Where the three-wire lead leaves a waterproof servo, this piece seals it and takes any pull. Heights are from the case's base.

- Lead: three PVC-covered wires, 1.2 mm each, side by side, axis at 4.2 mm.
- End wall 1.2 mm thick. Its slot is 5.1 mm wide and 5.65 mm high at the top, narrowing by 15° a side above the lead's axis.
- A cover closes the slot from below at 2.5 mm. A silicone seal, in a groove 0.7 mm wide and deep in the cover's face, runs under the end wall and across the slot; it stands 0.25 mm proud until the case is closed.
- Inside, the wall is flat for 3.4 mm and then rounds away to 45°. A circuit board begins 1.3 mm from the wall.
- Assembled from below, together with the board, in sealant.
- IP67; the lead is flexed in use.
- 100,000 a year.

A hole round a flat lead leaves valleys between the wires where water creeps in. So the grommet is moulded onto the lead, with the wires split to 1.5 mm pitch. The melt then closes round each one through the 0.3 mm gaps. TPU is soft enough to seal and bonds to the PVC jackets, which also lets it take a pull.

The neck is 0.15 mm larger than the slot on each side and at the top, and reaches 0.15 mm below the cover's face, so closing the case squeezes it all round. There it also presses the cover's seal into its groove, and the sealant fills the two corners where slot and seal meet. Its taper guides it into the slot from below.

An inner flange, 1.2 mm thick in the middle and 0.3 mm at its sides, follows the shape of the room and stops the lead being pulled out; it ends 0.1 mm short of the board. An outer flange, 7 x 4 mm, covers the slot's edges. From it a 5.4 x 2.4 mm sleeve reaches 6.1 mm from the wall, so the wires do not bend sharply at the case.

CAD program (FreeCAD, mm):

```python
"""Grommet. Origin on the lead's axis, at the outer face of the end wall."""

import math
import FreeCAD as App
import Part
from FreeCAD import Vector

LENGTH = 30
LOWER_SEAM = 2.5
MIDDLE_PROUD = 0.1  # the end wall's outer face lies this far beyond LENGTH / 2
SMALL_R = 0.25
BAY_W, BAY_L, BAY_CORNER, BAY_R = 12.3, 27.8, 3.85, 1.5  # eight-sided room in the case
LEAD_IN = 0.3
LEAD_Z = 4.2
LEAD_D = 1.2
SPLIT_PITCH = 1.5
SLEEVE_W, SLEEVE_H, SLEEVE_L, SLEEVE_R = 5.4, 2.4, 6.1, 1.1
NECK_W, NECK_TOP, NECK_R, NECK_TAPER, NECK_SQUEEZE = 5.4, 5.8, 0.9, 15, 0.15
FLANGE_W, FLANGE_H, FLANGE_T, INNER_FLANGE_T = 7, 4, 0.9, 1.2  # the inner flange takes a pull on the lead


def rounded(points, radii):
    """Face of a polygon, each corner rounded to its radius, or sharp where that is 0."""
    corners = []
    for i, (p, r) in enumerate(zip(points, radii)):
        if r == 0:
            corners.append((p, p, p))
            continue
        a = (points[i - 1] - p).normalize()
        b = (points[(i + 1) % len(points)] - p).normalize()
        half = a.getAngle(b) / 2
        start, end = p + a * (r / math.tan(half)), p + b * (r / math.tan(half))
        middle = p + (a + b).normalize() * (r / math.sin(half) - r)
        corners.append((start, middle, end))
    edges = []
    for i, (start, middle, end) in enumerate(corners):
        edges.append(Part.LineSegment(corners[i - 1][2], start).toShape())
        if radii[i] > 0:
            edges.append(Part.Arc(start, middle, end).toShape())
    return Part.Face(Part.Wire(edges))


def rounded_rectangle(width, height, r):
    """End view of a flange or sleeve, centred on the lead."""
    x, z = width / 2, height / 2
    return rounded([Vector(-x, 0, -z), Vector(x, 0, -z), Vector(x, 0, z), Vector(-x, 0, z)], [r] * 4)


def bay():
    """Outline of the room in the case, whose end the inner flange follows."""
    x, y = BAY_W / 2, BAY_L / 2
    points = [
        Vector(x - BAY_CORNER, -y, 0), Vector(x, -y + BAY_CORNER, 0),
        Vector(x, y - BAY_CORNER, 0), Vector(x - BAY_CORNER, y, 0),
        Vector(-x + BAY_CORNER, y, 0), Vector(-x, y - BAY_CORNER, 0),
        Vector(-x, -y + BAY_CORNER, 0), Vector(-x + BAY_CORNER, -y, 0),
    ]
    return rounded(points, [BAY_R] * 8)


def neck():
    """End view of the grommet's neck. Its taper above the lead guides it in."""
    side, bottom = NECK_W / 2, LOWER_SEAM - NECK_SQUEEZE
    narrow = side - (NECK_TOP - LEAD_Z) * math.tan(math.radians(NECK_TAPER))
    points = [
        Vector(-side, 0, bottom), Vector(side, 0, bottom), Vector(side, 0, LEAD_Z),
        Vector(narrow, 0, NECK_TOP), Vector(-narrow, 0, NECK_TOP), Vector(-side, 0, LEAD_Z),
    ]
    return rounded(points, [0, 0, 0, NECK_R, NECK_R, 0])


def split_lead():
    """The three wires where the grommet is moulded round them."""
    return [
        Part.makeCylinder(LEAD_D / 2, 2 * SLEEVE_L, Vector(x, -SLEEVE_L, 0), Vector(0, 1, 0))
        for x in (-SPLIT_PITCH, 0, SPLIT_PITCH)
    ]


wall_y = LENGTH / 2 + MIDDLE_PROUD
home = Vector(0, -wall_y, -LEAD_Z)
section = neck().translated(Vector(0, 0, -LEAD_Z))
inside = bay().translated(home).extrude(Vector(0, 0, 2 * LEAD_Z))

grommet = section.extrude(Vector(0, -(wall_y - BAY_L / 2 + INNER_FLANGE_T), 0)).cut(inside)

# Inner flange: a wedge in the end of the bay, which stands on the cover
width = FLANGE_W - 2 * LEAD_IN
inner_flange = Part.makeBox(
    width, 2 * INNER_FLANGE_T, NECK_TOP + FLANGE_T - LOWER_SEAM,
    home + Vector(-width / 2, BAY_L / 2 - INNER_FLANGE_T, LOWER_SEAM),
).common(inside)

flange = rounded_rectangle(FLANGE_W, FLANGE_H, NECK_R).extrude(Vector(0, FLANGE_T, 0))

sleeve = rounded_rectangle(SLEEVE_W, SLEEVE_H, SLEEVE_R).extrude(Vector(0, SLEEVE_L, 0))
sleeve = sleeve.makeChamfer(SMALL_R, [e for e in sleeve.Edges if e.CenterOfMass.y > SLEEVE_L - 0.01])

grommet = grommet.fuse(inner_flange).fuse(flange).fuse(sleeve).removeSplitter()
for wire in split_lead():
    grommet = grommet.cut(wire)

result = grommet.removeSplitter()
Part.show(result)
```
